This part closes the drive end of a track unit's welded box beam and joins the drive's mount to it, outdoors and under 55 kN m of drive torque and 160 kN of chain pull. Taking the drive's axis and the chain's middle as datum, the beam behind has its underside 178 mm below and its top 164 mm above, and to either side its wall stands at 215 mm, its top plate reaches 225 mm and the 25.4 mm strip along its underside lies from 150 to 239 mm, with small gussets beside the beam up to 286 mm inboard at the top and 300 mm at the bottom; in front, the mount has an upright plate 124 mm inboard and two 19 mm flanges, level with the beam's top and underside, that run from 108.5 to 300 mm inboard. A hose block is held to the front by two M12 screws 239 mm inboard, 53 mm below and 58 mm above the axis, and 60 parts are needed a year.

The mount is wider inboard than the beam, so the plate has to catch flanges with only small gussets behind their ends. The torque alone puts 55 / 0.323 = 170 kN into each flange, one pushing and one pulling. I use 38.1 mm S355, which spreads this sideways into the beam, and flame cut it. The pulling flange is welded to one face and the beam to the other, so the plate is drawn apart through its thickness, where plain S355 has no assured strength and can tear in layers. So I order the plate with through-thickness quality Z25 to EN 10164, which assures an average reduction of area of at least 25% when it is pulled that way. It comes with a certificate for this, and the shop keeps it marked and apart from plain S355 of the same thickness.

It measures 528 × 368 mm. Inboard it ends flush with the flanges at 300 mm. It stands 8 mm above the beam, 18 mm below it and 13 mm past its outboard wall, which leaves ledges for fillet welds. The 3 mm past the top plate's outboard edge is too narrow for one, and the outboard strip runs 11 mm past the plate, so the fillets along top plate and strip stop at those edges. The outboard corners are rounded by 6 mm.

The two M12 holes are drilled and tapped straight into the plate. At this thickness they hold a full thread, so no nuts are needed behind it.

The model, in build123d:

```python
"""End plate."""

from build123d import *

SLAB = 38.1  # S355 with through-thickness quality Z25 to EN 10164
SPROCKET_Z = 458
END_PLATE_Z, END_PLATE_X = (262, 630), (-300, 228)
PORT_BAR = 76.2
PORT_FACE = -302
PORT_BOLT_X = 25
PORT_BOLTS = (-53, 58)
PORT_MIDDLE = PORT_FACE + PORT_BAR / 2


def outline(corners, plane=Plane.XY):
    """A sketch through corners (u, v) or, rounded, (u, v, radius)."""
    points = [c[:2] for c in corners]
    if sum(a[0] * b[1] - b[0] * a[1] for a, b in zip(points, points[1:] + points[:1])) < 0:
        points.reverse()
    with BuildSketch() as sketch:
        Polygon(*points, align=None)
        for u, v, radius in (c for c in corners if len(c) == 3):
            fillet(sketch.vertices().sort_by_distance((u, v, 0))[0], radius)
    return plane * sketch.sketch


(inboard, outboard), (bottom, top) = END_PLATE_X, (z - SPROCKET_Z for z in END_PLATE_Z)
with BuildPart() as plate:
    extrude(outline([(inboard, bottom), (outboard, bottom, 6), (outboard, top, 6), (inboard, top)]), SLAB / 2, both=True)
    with Locations(*((PORT_MIDDLE + PORT_BOLT_X, z) for z in PORT_BOLTS)):
        Hole(6)

result = plate.part
```
